- Carries engine and generator, and encloses the blade of a slope mower.
- Datum: the crankshaft's axis in the deck's top face.
- Blade: 550 circle, underside 92 below; its bolt heads reach 100.5.
- Engine: a 60 mm boss; three M10 on a 203 circle, one straight behind.
- Generator: four M8 on 152 x 64, centred 213.5 behind. Its shaft and screw heads sweep 74 x 119 there.
- Belt shield: four M6, 77 to each side, at 0 and 213.5 behind.
- Front flaps: an 8 mm rod across the deck, 388 ahead and 36 down.
- An 8 mm seat is welded on top under the machinery, and a rim round the foot at the rear.
- A 3 mm flap stop is welded in between the side skirts, its rear face 398 ahead and its foot 53 down. It lets the flaps yield inward only; the lip alone would let them swing out.
- The deck hangs from four lugs welded on top, 265 to each side, 120 ahead and 185 behind.
- Room: 624 between the frame's sides.
- Loads: stones at 86 m/s; 1,860 N when driven against a stump.
- 1,000 a year.

The deck is a guard first. I fold it from one 3 mm S235 sheet, so that top and skirts are continuous and only four short seams need welding.

It is 584 mm wide. That leaves 14 mm between blade and skirt, and 20 mm to the frame on each side. The skirts reach 103 mm down, past the blade and its bolt heads. Behind the blade the outline closes with two slanted skirts and a straight one. They follow the cutting circle roughly, but every bend stays straight, which a press brake can fold. Reliefs of 3 mm at the corners keep neighbouring bends from tearing.

In front there is only a 38 mm lip, folded to 70 degrees, so that grass can enter; the flaps hang behind it on their rod.

The crankshaft opening is 70 mm. The generator's is 104 x 126, so the generator can slide to tension its belt. Cut edges are broken by 0.3 mm for the hands that clean it.

CAD program (FreeCAD, mm):

```python
"""Deck."""

import math
import FreeCAD as App
import Part
from FreeCAD import Vector

SIDES = (1, -1)  # left, right
M6_HOLE = 6.6
M8_HOLE = 9
M10_HOLE = 11
EDGE_BREAK = 0.3  # brushed off the cut edges of sheet pieces that a hand meets and that are too large to tumble
DECK_T, DECK_W, DECK_H, DECK_FRONT, DECK_REAR = 3, 584, 103, -412, 300
DECK_CORNER_X, DECK_CORNER_Y = 110, 205
DECK_LIP, DECK_LIP_ANGLE, DECK_RELIEF, SKIRT_R = 38, 70, 3, 6
FLAP_Y = -388
FLAP_Z = -36
FLAP_ROD_D = 8
ENGINE_PCD = 203
CRANK_HOLE = 70
ENGINE_BOLT_ANGLES = (90, 210, 330)
GENERATOR_Y = 211
GENERATOR_BOLTS = (152, 64)
GENERATOR_IN, GENERATOR_OUT = 20, 25  # it slides in to take the belt and out to tighten it
SLIDE_Y = GENERATOR_Y + (GENERATOR_OUT - GENERATOR_IN) / 2
GENERATOR_OPENING = (104, 126)
SHIELD_BOLT_X = 77
SHIELD_BOLT_YS = (0, SLIDE_Y)


def polar(radius, angle):
    return radius * math.cos(math.radians(angle)), radius * math.sin(math.radians(angle))


def both_halves(*corners):
    """The corners of a symmetric outline, from those of its +u half."""
    return [*corners, *[(-c[0], *c[1:]) for c in reversed(corners) if c[0]]]


def fold(a, b, angle, t):
    """Bends a level sheet down along its lower edge from a to b, with the sheet on the right.
    Returns the bend and the flange's placement: x along the edge from a, y away from the bend."""
    up = Vector(0, 0, 1)
    center, direction = a - up * t, a - b
    section = Part.Face(Part.makePolygon([a, b, b + up * t, a + up * t, a]))
    bend = section.revolve(center, direction, angle)
    along = (b - a).normalize()
    normal = App.Rotation(direction, angle).multVec(up)
    turn = App.Rotation(along, normal.cross(along), normal, "ZXY")
    return bend, App.Placement(center + normal * t, turn)


def flange(place, length, height):
    """A skirt or lip with relieved ends at its bend and rounded free corners."""
    def at(u, v):
        return place.multVec(Vector(u, v, 0))

    r, diagonal = SKIRT_R, SKIRT_R * math.sqrt(0.5)
    left, right, low = -DECK_RELIEF, length, height - r
    points = [
        at(left, low), at(left, DECK_T), at(0, DECK_T), at(0, 0),
        at(length - DECK_RELIEF, 0), at(length - DECK_RELIEF, DECK_T), at(right, DECK_T), at(right, low),
    ]
    edges = [Part.LineSegment(p, q).toShape() for p, q in zip(points, points[1:])]
    edges += [
        Part.Arc(at(right, low), at(right - r + diagonal, low + diagonal), at(right - r, height)).toShape(),
        Part.LineSegment(at(right - r, height), at(left + r, height)).toShape(),
        Part.Arc(at(left + r, height), at(left + r - diagonal, low + diagonal), at(left, low)).toShape(),
    ]
    normal = place.Rotation.multVec(Vector(0, 0, 1))
    return Part.Face(Part.Wire(edges)).extrude(normal * DECK_T)


def break_edges(sheet, size):
    """Takes a chamfer off the cut edges on both faces of a flat or folded sheet. Round holes stay square."""
    skin, wedges = sorted(sheet.Faces, key=lambda f: f.Area)[-2:], []
    for face in skin:  # grows through the bends
        for edge in face.Edges:
            other, = [f for f in sheet.ancestorsOfType(edge, Part.Face) if not f.isSame(face)]
            first, last = edge.ParameterRange
            corner = edge.valueAt(first)
            up = face.normalAt(*face.Surface.parameter(corner))
            out = other.normalAt(*other.Surface.parameter(corner))
            if up.dot(out) > 0.5:
                if not any(other.isSame(f) for f in skin):
                    skin.append(other)
            elif not edge.isClosed():
                clear = corner + (up + out) * (size / 5)
                section = Part.Face(Part.makePolygon([clear, clear - up * (size * 1.4), clear - out * (size * 1.4), clear]))
                curve = edge.Curve
                if isinstance(curve, Part.Circle):
                    wedges.append(section.revolve(curve.Center, curve.Axis, math.degrees(last - first)))
                else:
                    wedges.append(section.extrude(edge.valueAt(last) - corner))
    return sheet.cut(wedges)


def grid(du, dv, u=0, v=0):
    """The four corners of a rectangle round (u, v)."""
    return [(u + i * du / 2, v + k * dv / 2) for i in SIDES for k in SIDES]


ENGINE_BOLTS = [polar(ENGINE_PCD / 2, a) for a in ENGINE_BOLT_ANGLES]
GENERATOR_FEET = grid(*GENERATOR_BOLTS, 0, SLIDE_Y)
SHIELD_BOLTS = [(s * SHIELD_BOLT_X, y) for s in SIDES for y in SHIELD_BOLT_YS]
DECK_CORNERS = both_halves((DECK_W / 2 - 2 * DECK_T, DECK_FRONT), (DECK_W / 2 - 2 * DECK_T, DECK_CORNER_Y), (DECK_CORNER_X, DECK_REAR))  # where its bends begin


def drive_openings(generator_bolt, shield_bolt):
    """The openings that deck and engine seat share, as solids to cut."""
    width, depth = GENERATOR_OPENING
    opening = Part.makeBox(width, depth, DECK_T, Vector(-width / 2, SLIDE_Y - depth / 2, -DECK_T))
    upright = [e for e in opening.Edges if e.BoundBox.ZLength > DECK_T / 2]
    cutters = [opening.makeFillet(30, upright)]
    for places, d in (([(0, 0)], CRANK_HOLE), (ENGINE_BOLTS, M10_HOLE), (GENERATOR_FEET, generator_bolt), (SHIELD_BOLTS, shield_bolt)):
        cutters += [Part.makeCylinder(d / 2, DECK_T, Vector(x, y, -DECK_T)) for x, y in places]
    return cutters


# The four seams between its skirts are welded shut; the beads are left out
corners, skirt = [Vector(x, y, -DECK_T) for x, y in DECK_CORNERS], DECK_H - 2 * DECK_T
plate = Part.Face(Part.makePolygon(corners + corners[:1])).extrude(Vector(0, 0, DECK_T))
plate = plate.cut(drive_openings(M8_HOLE, M6_HOLE))

folded = []
for i, end in enumerate(corners):
    start = corners[(i + 1) % len(corners)]
    relief = (end - start).normalize() * DECK_RELIEF
    length = start.distanceToPoint(end) - DECK_RELIEF
    angle, height = (DECK_LIP_ANGLE, DECK_LIP) if i == len(corners) - 1 else (90, skirt)
    bend, place = fold(start + relief, end - relief, angle, DECK_T)
    folded += [bend, flange(place, length, height)]

deck = plate.multiFuse(folded).removeSplitter()
deck = deck.cut(Part.makeCylinder((FLAP_ROD_D + 0.4) / 2, DECK_W, Vector(-DECK_W / 2, FLAP_Y, FLAP_Z), Vector(1, 0, 0)))
deck = break_edges(deck, EDGE_BREAK)

result = deck
Part.show(result)
```
